Under a glass pan lid, each handle rivet pulls upward on a steel washer. Something has to cushion the glass from that washer and seal the hole.

- Gap between washer and glass: 2.4 mm, set by the rivet.
- Steel washer: 12 mm across.
- Rivet shoulder: 6 mm. Hole in the glass: 8 mm.
- Pull at each rivet when the lid is lifted: 25 N.
- Steam and fat from below, at up to 180 °C, above food.
- Quantity: 100,000 a year, two to a lid.

A flat ring of food-grade silicone is enough here, so it is cut from sheet on a steel-rule die and needs no mould.

The free thickness is 3 mm. In the 2.4 mm gap it is squeezed by 20 %, enough to seal while staying springy. The outside is 12 mm, the same as the steel washer, which backs it over nearly its full width. The bore is 6 mm and fits the rivet's shoulder, so the ring centres itself.

That leaves a 3 mm web, wide enough to cut cleanly. Beyond the 8 mm hole the ring bears on 63 mm² of glass, so lifting the lid adds only 25 / 63 = 0.4 MPa.

CAD program (CadQuery, mm):

```python
"""Soft washer."""

import cadquery as cq

shoulder_d = 6
washer_d = 12
soft_t = 3
bore = shoulder_d
thickness = soft_t

result = (
    cq.Workplane("XY")
    .circle(washer_d / 2)
    .circle(bore / 2)
    .extrude(thickness)
)
```
